A dark band across a small vehicle's nose covers its sensors, between the nose panel, which ends 598 mm above the ground, and a cowl that frames it at the sides and top from 698 mm up. The cowl is 3 mm thick; its inner surface is steered by points at heights of 620, 690, 780, 850 and 915 mm, which lie 42, 54, 56, 60 and 68 mm back at mid-width and 74, 86, 98, 110 and 126 mm back near the sides. The cowl's opening is 510 mm wide, and its top is 896 mm high at mid-width and lower at the sides. The band passes behind the cowl and may be 526 mm wide. A bracket carries it from behind, glued on two pads 28 mm wide at 66 mm to either side, up to 730 mm high. A stereo camera looks through at 160 mm to either side, 755 mm high, its lenses some 17 mm behind the surface. A scanner hood is held by two 4.2 mm screws at 66 mm to either side, 695 mm high, with a 5 mm cable between them, 685 mm high; a lamp cable passes at 247 mm left, 828 mm high. Stones and rain strike it. Five a year.

Stones decide the material: polycarbonate takes a blow that would crack acrylic. A dark 3 mm sheet is vacuum formed to the cowl's own curve, which needs only a one-sided tool for five pieces a year.

Where it faces straight ahead, the sheet's front face runs 2.2 mm behind the cowl's inner surface. Where the two overlap they slope, and the gap shrinks to about 1.8 mm at the sides and 1.5 mm at the upper corners. Formed sheet this wide can stray by about 1 mm. A gap of 0.7 mm straight ahead would shrink to about 0.45 mm at the sides and 0.2 mm at the corners, where the two could rub. The extra 1.5 mm is asked of the bracket's designer too, whose pads must be that much shorter. Hood, lamp and camera windows seat on the sheet and go back with it. The sheet reaches from 602 to 912 mm high. That leaves a 4 mm gap over the nose panel and puts the upper edge out of sight.

Dark sheet would blind the camera, so two round ports of 90 mm are routed for separate clear windows. The sheet's extra 1.5 mm leaves a lens about 15.5 mm behind its face instead of 17. Toward mid-width the sheet curves forward, and the rim there is about 22 mm ahead of the lens. Even there it lies about 64 degrees off the lens's axis and stays out of most views.

The hood's screws get 5 mm holes, which leave some room to set the hood. A 12 mm hole passes the scanner's cable, and a 7 mm hole the lamp's.

The model, in FreeCAD:

```python
"""Sensor fascia."""

import FreeCAD as App
import Part
from FreeCAD import Vector

Y = Vector(0, 1, 0)
SIDES = (1, -1)  # left, right
WALL = 3
CLEAR = {3: 3.4, 4: 4.5, 5: 5.5, 6: 6.6, 8: 9, 10: 11}
NOSE_W = 526
FASCIA_Z = (602, 912)
FASCIA_BACK = 5.2  # leaves 1.5 mm to the cowl at its sloping upper corners
FRONT_ROWS = [(240, 8, 42, 300, 0), (300, -2, 35, 300, 0), (400, -11, 30, 300, 0), (500, -6, 38, 300, 0), (570, 6, 54, 300, 0), (620, 42, 74, 300, 0), (690, 54, 86, 300, 0),
              (780, 56, 98, 300, 0), (850, 60, 110, 300, 10), (915, 68, 126, 298, 24), (975, 108, 148, 295, 38), (1020, 165, 182, 288, 48), (1048, 215, 222, 284, 48)]
HOOD_Z = 655
CAMERA_X = 160
CAMERA_Z = 755
CAMERA_PORT = 90


def box(x, y, z):
    """A block between two values of each coordinate."""
    return Part.makeBox(*(abs(b - a) for a, b in (x, y, z)), Vector(min(x), min(y), min(z)))


def faired(rows, steps=4):
    """Rows at close steps along the fair curve (a cubic B-spline) that the given rows steer."""
    spans = len(rows) - 3
    knots, fine = [0] * 3 + list(range(spans + 1)) + [spans] * 3, []
    for step in range(spans * steps + 1):
        t, k = step / steps, min(step // steps, spans - 1)
        near = list(rows[k:k + 4])
        for level in (1, 2, 3):
            for j in range(3, level - 1, -1):
                share = (t - knots[j + k]) / (knots[j + k + 4 - level] - knots[j + k])
                near[j] = tuple(a + share * (b - a) for a, b in zip(near[j - 1], near[j]))
        fine.append(near[3])
    return fine


def skin(net, outward):
    """A smooth face lofted through evenly spaced sections that a net of points steers."""
    rows = [[Vector(*p) for p in row] for row in zip(*(faired(column, 24) for column in zip(*net)))]
    run = [0]
    for a, b in zip(rows, rows[1:]):
        run.append(run[-1] + sum((q - p).Length for p, q in zip(a, b)))
    count, sections = 2 * len(net), []
    for k in range(count + 1):
        reached = run[-1] * k / count
        i = min(sum(1 for r in run if r <= reached), len(run) - 1)
        share = (reached - run[i - 1]) / (run[i] - run[i - 1])
        poles = [p + (q - p) * share for p, q in zip(rows[i - 1], rows[i])]
        knots = [float(n) for n in range(len(poles) - 2)]
        mults = [4] + [1] * (len(knots) - 2) + [4]
        curve = Part.BSplineCurve()
        curve.buildFromPolesMultsKnots(poles, mults, knots, False, 3)
        sections.append(Part.Wire([curve.toShape()]))
    face = Part.makeLoft(sections, False, False, False, 8).Faces[0]
    u0, u1, v0, v1 = face.ParameterRange
    if face.normalAt((u0 + u1) / 2, (v0 + v1) / 2).dot(outward) < 0:
        face.reverse()
    return face


def front_skin():
    net = []
    for z, middle, edge, width, rise in FRONT_ROWS:
        half = [(width + 5, 230, -0.9), (width + 2, edge + 50, -0.5), (width - 4, edge + 14, -0.2), (width - 36, edge - 1, 0), (width - 110, middle + 0.42 * (edge - middle), 0.55),
                (90, middle + 0.06 * (edge - middle), 0.95), (0, middle - 1, 1.02)]
        half = [(x, min(y, 230 + k), z + rise * share) for k, (x, y, share) in enumerate(half)]
        net.append([(-x, y, h) for x, y, h in half] + half[-2::-1])
    return skin(net, Vector(0, -1, 0))


HOOD_BOLTS = [(x, HOOD_Z + 40) for x in (-66, 66)]
SCANNER_LEAD_Z = HOOD_Z + 30
LAMP_LEAD = (247, 828)
# start, diameter and depth of each hole
FASCIA_HOLES = [(Vector(x, 40 + abs(x) / 6, z), d, 41) for d, places in ((CLEAR[4] + 0.5, HOOD_BOLTS), (12, [(0, SCANNER_LEAD_Z)]), (7, [LAMP_LEAD])) for x, z in places]
CAMERA_HOLES = [(Vector(side * CAMERA_X, 0, CAMERA_Z), CAMERA_PORT, 150) for side in SIDES]

# The two skins divide the block into front, wall and back
inner = front_skin().translated(Vector(0, FASCIA_BACK, 0))
outer = inner.makeOffsetShape(WALL, 1e-5)
block = box((-NOSE_W / 2, NOSE_W / 2), (-100, 200), FASCIA_Z)
pieces, _ = block.generalFuse([inner, outer])
part = sorted(pieces.Solids, key=lambda s: s.CenterOfMass.y)[1]

part = part.cut([Part.makeCylinder(d / 2, depth, at, Y) for at, d, depth in FASCIA_HOLES + CAMERA_HOLES])

result = part
Part.show(result)
```
